A robot's cables pass up through the middle of a grease-filled reducer, and this part keeps the grease away from them. Its datum is the underside of the reducer's fixed carrier, which has a 55 mm bore for the first 19 mm and four M4 threads on a 68 mm circle. A gear with a 58 mm bore spins round the part from 59 to 158 mm above the datum, a lip seal for a 55 mm shaft turns slowly on it between 159 and 167 mm, and a plastic liner of 47.3 mm, which swells to 48.1 mm over the 30 mm under its collar, is pressed in from the top before the part goes up, its 3 mm collar, 53 mm across, resting on the part under the edge of a roof at 173 mm. There is grease outside and dry cable inside, and 400 are needed a year.

The gear leaves only 1.5 mm of air round a 55 mm tube, so the part must be straight and round, and the lip needs a smooth steel track. I turn it from hollow C45 bar and blacken it.

The outside is 54.96 mm, which slides into the carrier's bore. The bore of 48 mm leaves a wall of 3.5 mm and grips the liner by 0.1 mm over its top 30 mm. An O-ring groove lies 10 mm above the datum, in the middle of the carrier's bore, and still has 1.85 mm of wall under it. That ring shuts the lower end and the lip seal the upper.

A flange of 80 mm, 4 mm thick, takes the four screws from below. The tube ends 168 mm above the datum, 1 mm past the seal, so the liner's collar keeps 2 mm to the roof. The top edge has a chamfer 1 mm deep and 2.7 mm long, because the tube is pushed up through the lip. A lip that is met from its open side wants 30 degrees at most, and at the 45 of a plain chamfer it can fold back unseen. This one stands at 20 degrees and begins 165.3 mm above the datum, still above the lip's track.

The part in FreeCAD (millimetres):

```python
"""Cable tube. The datum, the underside of the reducer's carrier, lies at z = 171 (TUBE_Z)."""

import math
import FreeCAD as App
import Part
from FreeCAD import Vector

CLEAR = {3: 3.4, 4: 4.5, 5: 5.5, 6: 6.6, 8: 9, 10: 11, 12: 13.5, 14: 15.5}


def polar(r, angle, about=(0, 0)):
    return about[0] + r * math.cos(math.radians(angle)), about[1] + r * math.sin(math.radians(angle))


def ring(d, count, first=0, about=(0, 0)):
    return [polar(d / 2, first + 360 * k / count, about) for k in range(count)]


PLAY = 0.04
CORD = 2
SQUEEZE = 0.35
GROOVE_W = 2.7
BASE_TOP = 175
TUBE_D, TUBE_BORE, TUBE_FLANGE, TUBE_Z, TUBE_SEAL_Z, TUBE_TOP = 55, 48, (80, 4), BASE_TOP - 4, 181, 342  # the top is that of the liner's collar
BOLT_SIZE, BOLT_SPOTS = 4, ring(68, 4, 45)
LINER_COLLAR = (53, 3)
LIP_LEAD = 2.7  # the length of the top chamfer, which is 1 deep: 20 degrees, to lead the tube through the lip seal
EDGE = 1


def turned(profile):
    """Revolves a profile of (radius, level) about the z axis."""
    points = [Vector(r, 0, z) for r, z in profile]
    face = Part.Face(Part.makePolygon(points + points[:1]))
    return face.revolve(Vector(0, 0, 0), Vector(0, 0, 1), 360)


def groove_d(seat_d):
    return seat_d + 2 * (SQUEEZE - CORD)


def groove(seat_d, level):
    """An O-ring's groove round a pilot."""
    floor, a, b = groove_d(seat_d) / 2, level - GROOVE_W / 2, level + GROOVE_W / 2
    return turned([(floor, a), (seat_d / 2 + 1, a), (seat_d / 2 + 1, b), (floor, b)])


def cable_tube():
    low, top = TUBE_Z - TUBE_FLANGE[1], TUBE_TOP - LINER_COLLAR[1]
    flange_r, tube_r, bore_r = TUBE_FLANGE[0] / 2, (TUBE_D - PLAY) / 2, TUBE_BORE / 2
    outside = [
        (flange_r - EDGE, low),
        (flange_r, low + EDGE),
        (flange_r, TUBE_Z - EDGE),
        (flange_r - EDGE, TUBE_Z),
        (tube_r, TUBE_Z),
        (tube_r, top - LIP_LEAD),  # draws the top chamfer out
        (tube_r - EDGE, top),
    ]
    hollow = [
        (bore_r + EDGE, low),
        (bore_r, low + EDGE),
        (bore_r, top - EDGE),
        (bore_r + EDGE, top),
    ]
    piece = turned(outside + hollow[::-1])
    for x, y in BOLT_SPOTS:
        piece = piece.cut(Part.makeCylinder(CLEAR[BOLT_SIZE] / 2, TUBE_FLANGE[1], Vector(x, y, low)))
    return piece


tube = cable_tube().cut(groove(TUBE_D, TUBE_SEAL_Z))

result = tube
Part.show(result)
```
